- Bottom end of a gripper's vertical column. The motor that turns the gripping hand stands on it, inside the column.
- Datum: middle of the column's lower end. Column: 50 x 80 mm outside, with screw ports at (±19, ±34).
- Motor: 28 mm in diameter, axis at (3, 0), face level with the column's end, two M3 threads 10 mm either side of the axis in x. Its 6 mm shaft points down.
- The hand's spindle, 14 mm in diameter, turns on that shaft and begins 9 mm below the column's end.
- A 3 mm lead is coiled round the spindle at 11 mm radius. It must get up into the column beside the motor, and wind half a turn each way without catching.
- Load: the hand with a 300 g plate, and up to 0.6 N·m of motor torque.
- Yearly need: 200.

The motor covers the middle of the plate, so the question is how the lead gets past it. One slot solves that: 8 mm wide, from y = -4 to 30 mm. The shaft turns in one end with 1 mm to each side, and the other end opens 16 mm beyond the motor's edge, where the lead comes up.

The plate is milled from 6061-T6 and anodised black. It is 8 mm thick, which leaves 1 mm above the turning spindle.

All six screws are countersunk from below, four M4 into the column and two M3 into the motor. The coiled lead therefore finds no screw heads to catch on. The motor's torque puts 600 / (2 x 10) = 30 N on each M3 screw.

The outline stands 3 mm outside the column all round.

The part in OpenSCAD (millimetres):

```openscad
// Column foot. The datum, the middle of the column's lower end, lies at (-128, 0, 455) here, with z upwards.

$fn = 96;
eps = 0.01;

CLEAR = [[2, 2.4], [2.5, 2.9], [3, 3.4], [4, 4.5], [5, 5.5], [6, 6.6]];
PLATE_T = 8;
GEARED_SCREWS = 10;  // screw radius
BLOCK_H = 28;
LEFT_X = -44;
WRIST_X = -125;
SADDLE_T = 3;
SADDLE_X = LEFT_X - BLOCK_H - SADDLE_T;
COLUMN_X = [SADDLE_X - BLOCK_H - 50, SADDLE_X - BLOCK_H];
COLUMN_W = 80;
COLUMN_Z = 455;
COLUMN_BOLTS = [for (x = [COLUMN_X[0] + 6, COLUMN_X[1] - 6], s = [-1, 1]) [x, s * (COLUMN_W / 2 - 6)]];

low = COLUMN_Z - PLATE_T;

module rounded(centre, length, width, radius) {
    translate(centre)
        offset(r = radius)
            square([length - 2 * radius, width - 2 * radius], center = true);
}

// A countersunk through hole, its head at z = 0 and its shank upwards.
module sunk(d, depth) {
    sink = 2.24 * d + 0.1;  // for ISO 10642
    translate([0, 0, -eps]) {
        cylinder(h = depth + 2 * eps, d = lookup(d, CLEAR));
        cylinder(h = sink / 2 + eps, r1 = sink / 2 + eps, r2 = 0);
    }
}

module foot() {
    difference() {
        translate([0, 0, low])
            linear_extrude(PLATE_T)
                rounded([(COLUMN_X[0] + COLUMN_X[1]) / 2, 0], COLUMN_X[1] - COLUMN_X[0] + 6, COLUMN_W + 6, 4);

        for (p = COLUMN_BOLTS)
            translate([p[0], p[1], low])
                sunk(4, PLATE_T);

        for (s = [-1, 1])
            translate([WRIST_X + s * GEARED_SCREWS, 0, low])
                sunk(3, PLATE_T);

        // for the wrist's shaft, and for the coiled lead, which passes under the motor, clear of the turning hand
        translate([0, 0, low - eps])
            linear_extrude(PLATE_T + 2 * eps)
                rounded([WRIST_X, 13], 8, 34, 3.9);
    }
}

foot();
```
